- The skin of a prosthetic hand's palm, with its soft ring and little finger. Three metal digits move through it.
- Datum: the wrist plate's outer face; x toward the fingertips, y toward the palm side, z toward the thumb.
- Underneath: a stiff palm form, 76.6 mm wide, and two rubber-filled fingers.
- Wrist plate: 48.6 mm in diameter, with a rim groove from x = 1.5 to 3.5, 46.2 mm at its floor.
- Fingers: plates 5 mm thick at z = 9 and 28.5, pivot at (83.2, −28.7). At 21 mm radius they sweep from −25° to 39°.
- Thumb: 5 mm thick at z = 17, pivot at (51, 24). At 26 mm radius it sweeps from 20° to 79°.
- Digit covers: silicone, moulded on the digits from 21.4 mm radius outward on the fingers and 26.4 mm on the thumb. They are about 19 mm thick on the fingers and more on the thumb, and stay on when the skin comes off.
- Palm at most 90 mm wide under a separate protective glove.
- It comes off for service of the gears. 300 a year.

To come off over a palm wider than the wrist, the skin has to stretch a lot and return. I press it in silicone on a mandrel and peel it off. A 1.2 mm wall is enough, since the stiff form beneath carries the shape, and it brings the palm to 79 mm.

At the wrist an inner bead, 1.8 mm wide, drops into the plate's groove. The cuff's bore is 48.2 mm on a 48.6 mm plate, so it stays slightly stretched and holds without glue.

Where digits move, the surface is shaped as a barrel about each pivot: 21 mm radius for the fingers, 26 mm for the thumb. A digit's cover can then pass over it at constant distance. Each plate gets its own slot, 6.2 mm high, which leaves 0.6 mm on either side. The finger slots run from −31° to 41° and the thumb's from 16° to 84°, a little beyond the sweep.

All the slots' corners are rounded to 1.5 mm, because at square ones the silicone would tear when the skin is pulled over the palm and the digits' covers. The finger plates, which are wider toward the pivot, still clear them by 0.1 mm at the skin's inner face.

The ring and little finger are part of the same skin, closed at their tips. Water stays out by the glove, not by this part.

The model, in build123d:

```python
"""Hand shell. Stretched over the stiff palm form, with its bead in the wrist plate's groove. In use the long glove is worn over it, and keeps water and grit out."""

import functools
import math
from build123d import *

LEAD_IN = 0.3
PLATE_D = 48.6
CUFF_GROOVE, CUFF_GROOVE_D = (1.5, 3.5), 46.2  # takes the bead in the shell's cuff
PIVOT_REACH, PIVOT_SLANT = 88, 19
END_PLAY = 0.1
THUMB_PIVOT = (51, 24)
DIGIT_T, MIDDLE_Z, THUMB_Z, INDEX_Z = 5, 9, 17, 28.5
SKIN = 1.2
KNUCKLE_R = 21
THENAR_R = 26
SLOT_PLAY = 0.6
SLOT_CORNER = 1.5  # at square corners the stretched skin would tear
PALM_ROWS = [(-14, 0, 0, 25.3, 25.3, 2, 0), (6, 0, 0, 25.3, 25.3, 2, 0), (16, -0.5, -0.5, 26.5, 28.5, 2.2, 0), (30, -2.8, -0.5, 27.8, 33, 2.55, 2), (48, -8.5, 0, 26, 37, 2.7, 6),
             (66, -15, 0.5, 24, 39, 3, 11), (83, -22, 1.5, 21, 39, 3.2, 17), (95, -26, 1.5, 17, 38.5, 3.2, 19), (101, -26.5, 1.5, 15, 37.5, 3.2, 20)]
THUMB_ROWS = [(14, 2, 1, 17, 19, 2, 0), (31, 12.5, 5.5, 21, 22, 2.1, 0), (47, 24.5, 10.5, 23, 22, 2.2, 0), (62, 36.5, 15, 18.5, 17, 2.2, 0), (76, 45.5, 16.5, 13, 12.5, 2.1, 0),
              (91, 49.5, 17, 11.3, 11.3, 2.1, 0), (106, 51, 17, 9.3, 10, 2.1, 0)]
RING_ROWS = [(86, -19, -9.5, 11, 8.4, 2.2, 0), (103, -17, -9.7, 11.3, 9.1, 2.2, 0), (118, -12.5, -10, 9.8, 8.9, 2.1, 0), (130, -5.5, -10.5, 9.5, 8.9, 2, 0), (141, 6, -10.5, 8.3, 8.3, 2, 0), (149, 22, -10, 6.9, 7.4, 2, 0)]
LITTLE_ROWS = [(76, -10, -25.5, 11, 8.6, 2.2, 0), (94, -10, -28, 10.5, 8.9, 2.2, 0), (106, -6.5, -28.7, 8.8, 8.3, 2.1, 0), (114, -1.5, -28.7, 8.4, 8, 2, 0), (121, 7, -28, 7.4, 7.4, 2, 0), (126, 17, -27, 6.4, 6.8, 2, 0)]
PALM_TIP, THUMB_TIP, FINGER_TIP, THENAR_BLEND = 7, 11, 8, 13
KNUCKLE_END = 60
THENAR_END = 130
FINGER_SLOT = (-31, 41)
THUMB_SLOT = (16, 84)


def polar(r, angle, start=(0, 0)):
    return start[0] + r * math.cos(math.radians(angle)), start[1] + r * math.sin(math.radians(angle))


FINGER_PIVOT = polar(PIVOT_REACH, -PIVOT_SLANT)


def section(*points):
    """Half a turned section, from (radius, z) corners; a third number rounds a corner."""
    face = Face(Wire.make_polygon([(r, z, 0) for r, z, *_ in points]))
    for r, z, rounding in (point for point in points if len(point) > 2):
        face = face.fillet_2d(rounding, [face.vertices().sort_by_distance((r, z, 0))[0]])
    return Plane.XZ * face


def steps(*lengths, edge=LEAD_IN):
    """(radius, z) corners of a stepped outline, from (diameter, from, to); both ends are chamfered."""
    corners = [corner for d, a, b in lengths for corner in ((d / 2, a), (d / 2, b))]
    (r0, z0), (r1, z1), way = corners[0], corners[-1], abs(edge)
    return [(r0 - edge, z0), (r0, z0 + way), *corners[1:-1], (r1, z1 - way), (r1 - edge, z1)] if edge else corners


def sleeve(outside, inside, edge=LEAD_IN, mouth=0):
    """The section of a stepped bush."""
    return section(*steps(*outside, edge=edge), *steps(*inside, edge=-mouth)[::-1])


def fan(r0, r1, start, end):
    """Part of a ring (or, from r0 = 0, of a disc) between two angles."""
    arc = lambda r: Edge.make_three_point_arc(*(polar(r, a) for a in (start, (start + end) / 2, end)))
    sides = [Edge.make_line(polar(r0, a), polar(r1, a)) for a in (start, end)]
    return Face(Wire([arc(r1), *sides, *([arc(r0)] if r0 else [])]))


def eased(rows, count):
    """Rows at even steps, on curves that pass through the given ones and never overshoot them."""
    gaps = [math.hypot(math.dist(a[:3], b[:3]), max(abs(b[3] - a[3]), abs(b[4] - a[4]))) for a, b in zip(rows, rows[1:])]
    rates = [[(v - u) / h for u, v in zip(a, b)] for a, b, h in zip(rows, rows[1:], gaps)]
    slopes = [rates[0], *([2 * p * q / (p + q) if p * q > 0 else 0 for p, q in zip(a, b)] for a, b in zip(rates, rates[1:])), rates[-1]]
    out = []
    for i in range(count):
        s, k = i * sum(gaps) / (count - 1), 0
        while k < len(gaps) - 1 and s > gaps[k]:
            s, k = s - gaps[k], k + 1
        t, h = s / gaps[k], gaps[k]
        out.append([(1 + 2 * t) * (1 - t) ** 2 * a + t * (1 - t) ** 2 * h * p + t * t * (3 - 2 * t) * b + t * t * (t - 1) * h * q
                    for a, b, p, q in zip(rows[k], rows[k + 1], slopes[k], slopes[k + 1])])
    return out


def flowing(rows, wall=0, tip=0, bent=False, count=18):
    """A smooth body through rows, less a wall; tip rounds its far end, and with bent the sections stand square to its path."""
    heading = lambda r, k: Vector(r[min(k + 1, len(r) - 1)][0] - r[max(k - 1, 0)][0], (r[min(k + 1, len(r) - 1)][1] - r[max(k - 1, 0)][1]) * bent).normalized()
    rows = [(x, y, z, a - wall, b - wall, n, arch) for x, y, z, a, b, n, arch in rows]
    if tip:
        (x, y, z, a, b, n, arch), way = rows[-1], heading(rows, len(rows) - 1) * (tip - wall)
        for out, size in (polar(1, 90 - angle) for angle in (25, 45, 62, 78)):
            rows.append((x + way.X * out, y + way.Y * out, z, a * size, b - a * (1 - size) if b > 2 * a else b * size, n, arch))
    rows, wires = eased(rows, count), []
    for k, (x, y, z, a, b, n, arch) in enumerate(rows):
        way, points = heading(rows, k), []
        for c, s in (polar(1, 15 * i + 217.5) for i in range(24)):
            full = (abs(c) ** n + abs(s) ** n) ** (-1 / n)
            across = a * c * full + arch * (s * full - 0.45) ** 2 / 2
            points.append(Vector(x - way.Y * across, y + way.X * across, z + b * s * full))
        wires.append(Wire([Edge.make_spline(points, periodic=True, parameters=list(range(25)))]))
    return Solid.make_loft(wires)


def cuff_bead(play=0):
    """The section of the groove in the wrist plate's rim, or with play of the bead that lies in it."""
    start, end = CUFF_GROOVE[0] + play, CUFF_GROOVE[1] - play
    return sleeve([(PLATE_D + 1, start, end)], [(CUFF_GROOVE_D, start, end)], edge=0)


def swing_room(centre, radius, start, end, low):
    """All that lies outside a barrel about a pivot, between two angles and above z = low."""
    return Solid.extrude(Pos(*centre, low) * fan(radius, 4 * PIVOT_REACH, start, end), (0, 0, 2 * PIVOT_REACH))


def blended(palm, thumb, radius):
    """Palm and thumb as one, with a blend along the line where they meet."""
    both = palm.fuse(thumb)
    return both.fillet(radius, [e for e in both.edges() if all(body.shell().distance_to(e @ 0.4) < 0.001 for body in (palm, thumb))])


@functools.cache
def palm_body(wall=0):
    return blended(flowing(PALM_ROWS, wall, PALM_TIP, count=25), flowing(THUMB_ROWS, wall, THUMB_TIP, True, 24), THENAR_BLEND + wall)


@functools.cache
def creased_palm(wall=0):
    """Palm and ball of the thumb, with a barrel where each moving digit passes."""
    palm = palm_body(wall).cut(swing_room(THUMB_PIVOT, THENAR_R - wall, -12 - 4 * wall, THENAR_END, -PIVOT_REACH))
    return palm.cut(swing_room(FINGER_PIVOT, KNUCKLE_R - wall, -80 - 4 * wall, KNUCKLE_END + 4 * wall, MIDDLE_Z - 9.8 - wall))


@functools.cache
def hand_body(wall=0):
    """The palm with the two soft fingers."""
    return creased_palm(wall).fuse(flowing(RING_ROWS, wall, FINGER_TIP, True)).fuse(flowing(LITTLE_ROWS, wall, FINGER_TIP, True))


def barrel_slot(centre, radius, start, end, *digits):
    """Room in a barrel for the digits at those heights, and for what lies between them."""
    low, high = min(digits) - DIGIT_T / 2 - SLOT_PLAY, max(digits) + DIGIT_T / 2 + SLOT_PLAY
    slot = Solid.extrude(Pos(*centre, low) * fan(radius * 0.6, radius + 1, start, end), (0, 0, high - low))
    return slot.fillet(SLOT_CORNER, slot.edges().filter_by(GeomType.LINE).filter_by(Axis.Z, reverse=True))  # the four edges that run through the skin


def hand_slots(spare=0):
    """Where the three metal digits come out of the palm; spare would lengthen the slots by some degrees, and is 0 here."""
    return [*(barrel_slot(FINGER_PIVOT, KNUCKLE_R, FINGER_SLOT[0] - spare, FINGER_SLOT[1] + spare, z) for z in (MIDDLE_Z, INDEX_Z)),
            barrel_slot(THUMB_PIVOT, THENAR_R, THUMB_SLOT[0] - spare, THUMB_SLOT[1], THUMB_Z)]


def shell_room():
    return hand_body(SKIN).cut(Plane.YZ * Solid.revolve(cuff_bead(END_PLAY), 360, Axis.Z))


with BuildPart() as shell:
    add(hand_body())
    add(shell_room(), mode=Mode.SUBTRACT)
    add(hand_slots(), mode=Mode.SUBTRACT)
    split(bisect_by=Plane.YZ)

result = shell.part
```
